- Holds a spinning-disc spray head below a drone's motor pod and hides its hose and cable. Four an aircraft, 80,000 a year.
- Datum: the shoulder inside the pod's collar, on the rotor's axis; depths downward.
- Collar: 30.4 mm bore, 16 mm deep, with three M3 screws from outside at depth 9, at 60, 180 and 300 degrees from outboard.
- Spray head: 68 mm across, its centre 7 mm outboard of the axis, its shoulder at depth 163. A 63 mm spigot rises 11 mm from it, with three M3 threads 5.5 mm above the shoulder, at the same angles.
- Hose fitting on the head: 13 mm across, 22 mm outboard, rising 31 mm above the shoulder.
- An 8 mm hose and a thin cable come down through the collar.
- A 50 N sideways knock at the disc, depth 238.
- Chemicals and sun.

A narrow collar above and a wide head below ask for a hollow cone. It grows from 30 mm to 68 mm across and drifts 7 mm outboard on the way, following the head. That gives the hose fitting its room.

The knock bends it most at the mouth of the collar: 50 N × 0.222 m = 11 N·m. There the neck is about 30 mm across with a 4 mm wall, and the stress is about 6 MPa. Lower down the moment falls and the diameter grows, so the wall thins to 2.2 mm. The 22 mm bore at the neck passes the hose and cable side by side.

Glass-filled nylon keeps it stiff and light. The inside widens all the way down, so one long core draws out of the wide end and there is no seam to weld. The six radial screw holes are drilled afterwards, which avoids slides. The upper three are 4 mm, for threaded inserts.

CAD program (CadQuery, mm):

```python
"""Spray stalk. z points up and x outboard; the shoulder in the collar, the brief's datum, is at z = -52."""

import cadquery as cq

POD_DEPTH = 52
NECK_D, NECK_FOOT, STALK_D, STALK_OFFSET, STALK_FOOT = 30, -68, 68, 7, -215
STALK_ROWS = [(-92, 0, 15.5, 4), (-115, 1.5, 18.5, 3), (-140, 4, 24.5, 2.4), (-168, 6.2, 30.5, 2.3), (-200, 7, 33.8, 2.2)]  # z, offset, radius, wall
NECK_SCREW_Z, HEAD_SCREW_Z, RADIAL = NECK_FOOT + 7, STALK_FOOT + 5.5, (60, 180, 300)


def radial(radius, z, d, depth, offset=0):
    """Drills for three screws round a collar, each starting 0.5 outside its seat."""
    drill = cq.Workplane("YZ", origin=(radius + 0.5, 0, z)).circle(d / 2).extrude(-(depth + 0.5))
    return [drill.rotate((0, 0, 0), (0, 0, 1), a).translate((offset, 0, 0)) for a in RADIAL]


def stalk_body(inside):
    """The stalk's outer shape, or with inside = 1 the room in it."""
    def circle(z, offset, radius, wall):
        return cq.Wire.makeCircle(radius - inside * wall, cq.Vector(offset, 0, z), cq.Vector(0, 0, 1))

    neck = cq.Solid.makeLoft([circle(-POD_DEPTH, 0, NECK_D / 2, 4), circle(*STALK_ROWS[0])], True)
    flare = cq.Solid.makeLoft([circle(*row) for row in STALK_ROWS])
    head = cq.Solid.makeLoft([circle(*STALK_ROWS[-1]), circle(STALK_FOOT, STALK_OFFSET, STALK_D / 2, 2.2)], True)
    return cq.Workplane(obj=neck).union(cq.Workplane(obj=flare)).union(cq.Workplane(obj=head))


result = stalk_body(0).cut(stalk_body(1))

holes = [*radial(NECK_D / 2 + 0.1, NECK_SCREW_Z, 4, 6), *radial(STALK_D / 2, HEAD_SCREW_Z, 3.2, 3, STALK_OFFSET)]
for h in holes:
    result = result.cut(h)
```
